This is the right half of a spinning toy's gearbox, split on the plane through all its axles; 200,000 a year. From the spin axis at floor level (x forward, z up) it holds a 3 mm shaft with a 5.2 mm flange at z 57.6–59.4 and a 2 mm end at z 99.2 that pushes up with 4 N; a 2 x 24 mm axle at x 10 from z 81.9; 15.7 mm wheels on both; a crown gear lying at z 59.5 (6.6 mm journal, 3 mm front stub); a crank wheel at z 71 (3 mm rear stub, 14.4 mm front drum); and a motor, 20.1 wide, 15.1 deep and 25 high, on z 109.7 with a 6.1 mm boss. The torso's bosses face it at x 4.4, 15.4 mm sideways at z 111 and 24.6 at z 76, the pelvis leaves a 7.2 mm hole round the shaft, the pedestal turns below it with its top at z 41.8, the cell bay stands at x −9, and linkage plates slide at x 12.3, below z 80.1 and beyond 12.2 mm sideways.

Splitting the case through the axles turns every bearing into a half-round that the mould's core forms without slides, and the gear train can be laid in as a set. ABS is enough for these light loads.

The walls are 1.3 mm, and the rear one only 1.17 mm, because the cell bay leaves little depth. The two wheels on the spin axis reach 7.85 mm back, further than the inside of the rear wall, so their tips run in windows.

Cross ribs carry the bearings. A 2.4 mm ledge under the shaft's flange keeps the shaft in, and a closed seat above its end takes the toy's weight. The front bulges to x 19.8 only above the sliding plates.

This half has two locating pins, with cored holes behind them from outside, and three blind screw holes. A side wing, about 1.3 mm thick, has open slots for the torso's screws.

CAD program (CadQuery, mm):

```python
"""Gearbox right."""

import cadquery as cq

WALL = 1.6
THIN = 1.2  # the rib that backs the slider
DRAFT = 0.0175  # 1 degree
PIN_DRAFT = 0.011  # 0.6 degrees, in holes for screws and axles
SHUT_OFF = 0.06  # 3.4 degrees, on the edge of a window where the mould's halves shut on each other
CORNER_R, ROOT_R = 0.6, 0.5  # inside corners between walls, and at the roots of ribs
FAR = 45  # past the outside of the part
SEAM = 0.1
PILOT_D = 1.8
CLEAR_D = 2.6
BOSS_D = 4.8
LUG = 1.5
MOTOR_BOSS_D = 6.1
DANCE_MOTOR = (20.1, 15.1, 25, 5, 3, MOTOR_BOSS_D, 1.6)  # size 130
MODULE = 0.5
GEAR_PLAY = 0.1
PINION_TEETH = 10
WHEEL_TEETH = 30
CAM_TEETH = 36
FACE_WIDTH = 2
PINION_LENGTH = 6
SHAFT_D = 3
AXLE_D = 2
RUN = 0.2
CASE_X, CASE_WALL, CASE_REAR, CASE_FRONT, CASE_BULGE, CASE_FOOT, CASE_TOP = 12, 1.3, -8.9, 12, 19.8, 46, 136.2
CASE_SCREWS, CASE_DOWELS = ((8.6, 49.5), (-5.5, 64.5), (10.6, 120)), ((16.4, 84), (16.4, 96))
WING_Y, WING_SCREWS, NOSE_D, NOSE_Z = 4.4, ((15.4, 111), (24.6, 76)), 7, 42
LAY_Y = MODULE * (PINION_TEETH + WHEEL_TEETH) / 2
CROWN_Z = 59.5
CROWN_BACK = 5
CAM_Y = 7.2
CAM_DRUM_D = 14.4
CROWN_JOURNAL_D = 6.6
STUB_D = 3
CAM_Z = CROWN_Z + MODULE * (PINION_TEETH + CAM_TEETH) / 2
SHAFT_TOP = 99.2
FLANGE_Z = (57.6, 59.4)
LEDGE_T = 2.4
CLUTCH_WHEEL_Z = 83.6
CLUTCH_ROOM = 1.8  # in the case under the clutch wheel, which sinks by the height of its teeth when it slips
GEAR_Z = (94.6, 89, 83.2)  # the three double gears, from the motor on
LAY_AXLE_Z, LAY_AXLE_LENGTH, MOTOR_Z = 81.9, 24, 109.7
SLIDER_Y = 12.3
SLIDER_T = 2
LINK_FOOT = (17, 96)
YOKE_Y = SLIDER_Y + SLIDER_T + RUN
OVERLOAD_LENGTH = 23
OVERLOAD_AT = (LINK_FOOT[0], YOKE_Y - RUN / 2, 78)
TROUGH_Z = (OVERLOAD_AT[2] - WALL, OVERLOAD_AT[2] + OVERLOAD_LENGTH + WALL)


def pin(x, z, y0, y1, d, draft=DRAFT):
    """A round along y that is d across at y0 and widens toward y1."""
    plane, length = cq.Plane((x, y0, z), (0.6, 0, 0.8), (0, y1 - y0, 0)), abs(y1 - y0)
    return cq.Solid.makeCone(d / 2, d / 2 + draft * length, length).moved(cq.Location(plane))


def bar(xs, zs, y0, y1, draft=DRAFT):
    """A block along y that spans xs and zs at y0 and widens toward y1."""
    (x0, x1), (z0, z1), grow = sorted(xs), sorted(zs), draft * (y1 - y0)
    if y1 < y0:
        x0, x1, z0, z1 = x0 + grow, x1 - grow, z0 + grow, z1 - grow
    wedge = cq.Solid.makeWedge(x1 - x0, abs(y1 - y0), z1 - z0, -grow, -grow, x1 - x0 + grow, z1 - z0 + grow)
    return wedge.translate(cq.Vector(x0, min(y0, y1), z0))


def pilot(x, z, mouth, floor):
    """A hole along y for a tapping screw, which has its size 3 under the mouth."""
    return pin(x, z, floor, mouth + 1, PILOT_D - 2 * PIN_DRAFT * (mouth - floor - 3), PIN_DRAFT)


def prism(outline, y0, y1, draft):
    """An outline in x and z, drawn along y; it narrows toward y1."""
    wide = cq.Wire.makePolygon([cq.Vector(x, y0, z) for x, z in outline], close=True)
    narrow = wide.offset2D(-draft * abs(y1 - y0), "intersection")[0].translate(cq.Vector(0, y1 - y0, 0))
    return cq.Solid.makeLoft([wide, narrow], True)


def beyond():
    """All that lies past the seam of the half."""
    return bar((-99, 99), (-99, 240), 0, 2 * FAR, 0)


def rounded(rooms, radius):
    """The rooms of a half with their edges rounded, but for the seam."""
    return [room.fillet(radius, [edge for edge in room.Edges() if abs(edge.Center().y) > SEAM]) for room in rooms]


def case_outline(inset=0.0):
    shelf = CAM_Z + 9.5
    return [(CASE_REAR + inset * 0.9, CASE_FOOT + inset), (CASE_FRONT - inset, CASE_FOOT + inset), (CASE_FRONT - inset, shelf + inset), (CASE_BULGE - inset, shelf + inset),
            (CASE_BULGE - inset, 106.5 - inset), (13.8 - inset, MOTOR_Z - inset / 2), (13.8 - inset, 123 - inset / 2), (-CASE_REAR - inset * 0.9, 126 - inset / 2),
            (-CASE_REAR - inset * 0.9, CASE_TOP - inset), (CASE_REAR + inset * 0.9, CASE_TOP - inset)]


def round_up(x, z0, z1, d):
    return cq.Solid.makeCylinder(d / 2, z1 - z0).moved(cq.Location(cq.Plane((x, 0, z0), (0, 1, 0), (0, 0, 1))))


def round_across(z, x0, x1, d, y=0.0):
    return cq.Solid.makeCylinder(d / 2, x1 - x0).moved(cq.Location(cq.Plane((x0, y, z), (0, 1, 0), (1, 0, 0))))


def case_ways():
    """The bearings of shaft, lay axle, motor, crown gear and crank wheel; windows for the wheels' tips and the motor's terminals."""
    return [round_up(0, NOSE_Z - 1, FLANGE_Z[0], SHAFT_D + GEAR_PLAY), round_up(0, GEAR_Z[1], SHAFT_TOP + 0.05, AXLE_D + GEAR_PLAY),
            round_up(LAY_Y, LAY_AXLE_Z, LAY_AXLE_Z + LAY_AXLE_LENGTH + 0.1, AXLE_D + 0.02), round_up(0, MOTOR_Z - 2, CASE_TOP + 1, MOTOR_BOSS_D + 0.1),
            round_across(CROWN_Z, CROWN_BACK, CAM_Y, CROWN_JOURNAL_D + GEAR_PLAY), round_across(CROWN_Z, CAM_Y, CASE_FRONT + 1, STUB_D + GEAR_PLAY),
            round_across(CAM_Z, CROWN_BACK, CAM_Y, STUB_D + GEAR_PLAY), round_across(CAM_Z, CAM_Y, CASE_FRONT + 1, CAM_DRUM_D + GEAR_PLAY),
            *(bar((CASE_REAR - 1, -7), (z - under, z + FACE_WIDTH + 0.5), -2.9, 1, SHUT_OFF) for z, under in ((CLUTCH_WHEEL_Z, CLUTCH_ROOM), (GEAR_Z[1] + PINION_LENGTH, 0.8))),
            bar((-1.6, 1.6), (CASE_TOP - 2, CASE_TOP + 1), -8, 1, SHUT_OFF)]


out, gear_top, wing = -CASE_X, PINION_LENGTH + FACE_WIDTH + 0.2, (WING_Y - LUG + 0.08, WING_Y - 0.08)
roof = CAM_Z + 9.7
seats = [((CROWN_BACK + RUN, CAM_Y - 0.6), (CASE_FOOT, CAM_Z + 10)),  # rear bearings of crown gear and crank wheel
         ((CROWN_BACK + RUN, LAY_Y), (roof, CLUTCH_WHEEL_Z - CLUTCH_ROOM)),  # over the crank wheel
         ((LAY_Y - 1.8, LAY_Y + 2.1), (roof, GEAR_Z[2] - 0.3)),  # the three seats of the lay axle
         ((LAY_Y - 2, LAY_Y + 2), (GEAR_Z[2] + gear_top + 0.1, GEAR_Z[0] - 0.3)),
         ((LAY_Y - 2, LAY_Y + 2), (GEAR_Z[0] + gear_top + 0.1, LAY_AXLE_Z + LAY_AXLE_LENGTH + 0.9)),
         ((-2, 2), (GEAR_Z[1] + gear_top, SHAFT_TOP + 1)),  # top and thrust bearing of the spin shaft
         ((CASE_REAR, 1), (FLANGE_Z[0] - RUN - LEDGE_T, FLANGE_Z[0] - RUN)),  # the ledge, which also backs the shaft against the crown gear's thrust
         ((CASE_REAR, 14), (MOTOR_Z - 1.4, MOTOR_Z - 0.15)),
         ((CASE_SCREWS[2][0], 14), (CASE_SCREWS[2][1], CASE_SCREWS[2][1] + 6))]  # joins the upper boss to its corner
hollow = prism(case_outline(CASE_WALL), 0, out + CASE_WALL, DRAFT).cut(
    *(bar(xs, zs, 0, out, 0.01) for xs, zs in seats), *(pin(x, z, 0, out, BOSS_D) for x, z in CASE_SCREWS + CASE_DOWELS)).clean()
rooms = sorted(hollow.Solids(), key=lambda room: room.Volume())[-3:]  # for crank, motor and gears; the corners behind the bosses are filled

case = (
    cq.Workplane(obj=prism(case_outline(), 0, out, DRAFT))
    .faces("<Y").edges().chamfer(0.5)
    .cut(cq.Workplane().newObject(rounded(rooms, ROOT_R)))
    .cut(bar((-DANCE_MOTOR[1] / 2, 0), (MOTOR_Z, MOTOR_Z + 1), -7, 1, 0.01))  # for the edge of the motor's flat
    .union(cq.Workplane(obj=round_up(0, NOSE_Z, CASE_FOOT + 0.5, NOSE_D)).cut(beyond()))
    .union(bar(wing, (WING_SCREWS[1][1] - 4, WING_SCREWS[0][1] + 4), -20.3, out + 0.6, 0.01))
)
wing_root = cq.selectors.BoxSelector((wing[0] - 1, out - SEAM, WING_SCREWS[1][1] - 5), (wing[1] + 1, out + SEAM, WING_SCREWS[0][1] + 5))
case = (
    case.edges(wing_root).fillet(CORNER_R)
    .union(bar(wing, (WING_SCREWS[1][1] - 3.6, WING_SCREWS[1][1] + 3.6), -(WING_SCREWS[1][0] + 3), out + 0.5, 0.0095))
    .union(bar((SLIDER_Y - RUN - THIN, SLIDER_Y - RUN), (CAM_Z + 11, TROUGH_Z[1] + 2), -(CASE_X + THIN), out + 0.6))  # backs the slider
)
for y, z in WING_SCREWS:
    case = case.cut(cq.Workplane().newObject([round_across(z, 0, 6, CLEAR_D, -y), bar((0, 6), (z - CLEAR_D / 2, z + CLEAR_D / 2), -y, -30)]))
case = case.cut(cq.Workplane().newObject(case_ways()))
for x, z in CASE_SCREWS:
    case = case.cut(pilot(x, z, 0, WALL - CASE_X))
for x, z in CASE_DOWELS:
    case = case.union(pin(x, z, 2, 0, 1.8, 0.05)).cut(pin(x, z, -4, out - 1, 2.2))

result = case
```
